Design the input shaft and belt drive of a wrist reducer that is sold without either.

All positions run along the axis from the shaft's inner end:
- 0 to 5 mm: bearing, 8 × 16 × 5.
- 5 to 18 mm: wave generator, 10 H7 bore with a flat 4.32 mm from the axis.
- 18 to 23 mm: bearing, 12 × 21 × 5.
- 23 to 25.5 mm: a fixed cover with an 18 mm hole, then a 34 mm recess.
- 28.5 to 34.5 mm: belt, HTD 3M, 6 mm wide, from a 30-tooth pulley; we want 1:1.
- 40.5 mm: inside of the outer lid.

The belt is endless and goes on after the shaft is in place, yet needs guiding at both edges. Torque peaks at 1.4 N m and reverses constantly, at up to 5,940 rpm. No play is allowed at the wave generator. 300 a year.

There are 10 mm between the cover and the end of the pulley, too few for a separate hub with its own key. Pulley and shaft are therefore one piece, turned from C45, with journals and seat ground.

Diameters step up from the inner end, 8, 10 and 12 mm, so each part slides on over smaller ones. A 14 mm collar then stops the outer bearing and passes the cover's 18 mm hole.

A flat alone would rock at each reversal. The 10 mm seat is ground to r6, which gives 4 to 28 µm of interference in the H7 bore, and the flat only backs this up. The grip at the smallest interference should be tested. A sharp edge at the seat's start would scrape the bore as it is pressed on, so the seat's inner end has a lead-in, 1 mm long at 15°. It starts 0.5 mm smaller than the bore, and leaves 12 of the seat's 13 mm to grip.

The pulley has 30 grooves and a fixed flange, 1 mm thick, on the cover side only. The outer end stays open for the groove cutter and the belt. Three M3 threads there take a loose rim that guides the second edge.

If the grooves ended blind 0.5 mm short of the fixed flange, the belt's teeth would run against the groove ends before its edge met the flange. A relief 1.5 mm wide is therefore turned beside the flange, down to 25 mm diameter, just below the grooves' bottoms at 25.3 mm. It also lets a form end mill, 2.5 mm across at the grooves' mouth, run out; a hob or disc cutter would cut into the flange. In its place from 28.5 to 34.5 mm the belt has its full width on the grooves; against the flange it has 4.5 of its 6 mm on them.

CAD program (CadQuery, mm):

```python
"""Bend pulley. The shaft's inner end lies at z = -1, so the brief's positions are z + 1."""

import math
import cadquery as cq

LEAD_IN = 0.5
DRILL_POINT = 140
PITCH = {2.5: 0.45, 3: 0.5, 4: 0.7, 5: 0.8, 6: 1, 10: 1}  # ISO metric coarse; M10 is fine


def polar(r, angle):
    return (r * math.cos(math.radians(angle)), r * math.sin(math.radians(angle)))


def circle_of(pcd, count, start=0):
    return [polar(pcd / 2, start + 360 * k / count) for k in range(count)]


PULLEY_RIM = 1.5
GROOVE_FLARE = 7  # of each flank of an HTD groove


class Belt:
    """An HTD belt and its two pulleys."""

    def __init__(self, pitch, width, teeth, cord, groove):
        self.pitch = pitch
        self.width = width
        self.teeth = teeth  # on the reducer, on the motor
        self.cord = cord  # pitch line above the pulley
        self.groove = groove  # HTD form: radius of the bottom, depth, radius of the tips

    def radius(self, which):
        return self.teeth[which] * self.pitch / (2 * math.pi) - self.cord

    @property
    def face(self):
        return self.width + 2


BELT_339 = Belt(3, 6, (30, 30), 0.38, (0.91, 1.28, 0.3))
BEND_PULLEY_Z = 25
BEND_SEAT_D = 10
BEND_SEAT = BEND_SEAT_D + 0.024  # ground to r6, for the wave generator's H7 bore
BEND_SEAT_LEAD_IN = (1, 15)  # length and angle; keeps the seat from scraping that bore
BEND_PULLEY_RELIEF = (25, 1.5)  # diameter and width; the grooves run out into it beside the fixed flange
BEND_BEARINGS_Z = (-1, 17)
PULLEY_RIM_AT = circle_of(16, 3)
BEARING_6801 = (12, 21, 5, 14.9)
BEARING_688 = (8, 16, 5, 10.6)
PULLEY_JOURNAL = BEARING_6801[0] + 0.008
ROTOR_JOURNAL = BEARING_688[0] + 0.006
SHAFT_FLAT = 0.7


def turned(corners):
    """A solid of revolution about the z axis, from the corners (r, z) of its half section."""
    return cq.Workplane("XZ").polyline(corners).close().revolve(360, (0, 0), (0, 1))


def broken(corners, *which, size=LEAD_IN):
    """A half section with a lead-in chamfer at each of the corners numbered."""
    out = []
    for k, corner in enumerate(corners):
        for other in (corners[k - 1], corners[(k + 1) % len(corners)]) if k in which else ():
            far = math.dist(corner, other)
            out.append(tuple(c + (o - c) * size / far for c, o in zip(corner, other)))
        if k not in which:
            out.append(corner)
    return out


def tapped_hole(d, depth):
    """The cutter of a tapped hole, with its drill point; its mouth is at the origin."""
    drill, full = d - PITCH[d], depth + 2 * PITCH[d]
    point = drill / 2 / math.tan(math.radians(DRILL_POINT / 2))
    return turned([(0, 0), (d / 2, 0), (d / 2, -depth), (drill / 2, -depth), (drill / 2, -full), (0, -full - point)])


def groove_flank(belt, which):
    """One side of a groove on the x axis: where its tip radius leaves the rim, the middle of that radius, the two ends of its flared flank, and the centre of the bottom."""
    (bottom, depth, tip), r = belt.groove, belt.radius(which)
    along, across = cq.Vector(*polar(1, GROOVE_FLARE)), cq.Vector(*polar(1, GROOVE_FLARE + 90))
    root = cq.Vector(r - depth + bottom, 0)
    beside = root + across * (bottom + tip)
    centre = beside + along * (math.sqrt((r - tip) ** 2 - beside.dot(across) ** 2) - beside.dot(along))
    middle = centre + (centre.normalized() - across).normalized() * tip
    return [(p.x, p.y) for p in (centre.normalized() * r, middle, centre - across * tip, root + across * bottom, root)]


def pulley_grooves(belt, which, z):
    """The cutters of a pulley's grooves, upwards from z."""
    rim, middle, high, low, root = groove_flank(belt, which)
    out = belt.radius(which) + 0.5
    groove = (
        cq.Workplane("XY", origin=(0, 0, z))
        .moveTo(out, -rim[1])
        .lineTo(out, rim[1])
        .lineTo(*rim)
        .threePointArc(middle, high)
        .lineTo(*low)
        .threePointArc((root[0] - belt.groove[0], 0), (low[0], -low[1]))
        .lineTo(high[0], -high[1])
        .threePointArc((middle[0], -middle[1]), (rim[0], -rim[1]))
        .close()
        .extrude(belt.face)
        .val()
    )
    return cq.Workplane("XY").polarArray(0, 0, 360, belt.teeth[which]).eachpoint(lambda loc: groove.moved(loc))


BEND_PULLEY_END = BEND_PULLEY_Z + PULLEY_RIM + BELT_339.face
BEND_PULLEY_FLAT = (BEND_SEAT_D / 2 - SHAFT_FLAT, BEND_BEARINGS_Z[0] + BEARING_688[2] - 1, BEND_BEARINGS_Z[1])  # height, from, to


def bend_pulley_section():
    (tip, neck), r, z = BEND_BEARINGS_Z, BELT_339.radius(0), BEND_PULLEY_Z
    small, seat, large, collar = ROTOR_JOURNAL / 2, BEND_SEAT / 2, PULLEY_JOURNAL / 2, BEARING_6801[0] / 2 + 1
    (lead, angle), (relief, wide), flange = BEND_SEAT_LEAD_IN, BEND_PULLEY_RELIEF, z + PULLEY_RIM - 0.5
    return broken([(0, tip), (small, tip), (small, tip + BEARING_688[2]), (seat - lead * math.tan(math.radians(angle)), tip + BEARING_688[2]), (seat, tip + BEARING_688[2] + lead), (seat, neck),
                   (large, neck), (large, neck + BEARING_6801[2]), (collar, neck + BEARING_6801[2]), (collar, z), (r + PULLEY_RIM, z), (r + PULLEY_RIM, flange),
                   (relief / 2, flange), (relief / 2, flange + wide), (r, flange + wide), (r, BEND_PULLEY_END), (0, BEND_PULLEY_END)], 1, 6, 15, size=0.3)


high, start, end = BEND_PULLEY_FLAT
part = (
    turned(bend_pulley_section())
    .cut(pulley_grooves(BELT_339, 0, BEND_PULLEY_END - BELT_339.face))
    .cut(cq.Workplane("XY").box(4, 12, end - start).translate((high + 2, 0, (start + end) / 2)))
)
thread = tapped_hole(3, 6)
for x, y in PULLEY_RIM_AT:
    part = part.cut(thread.translate((x, y, BEND_PULLEY_END)))

result = part
```
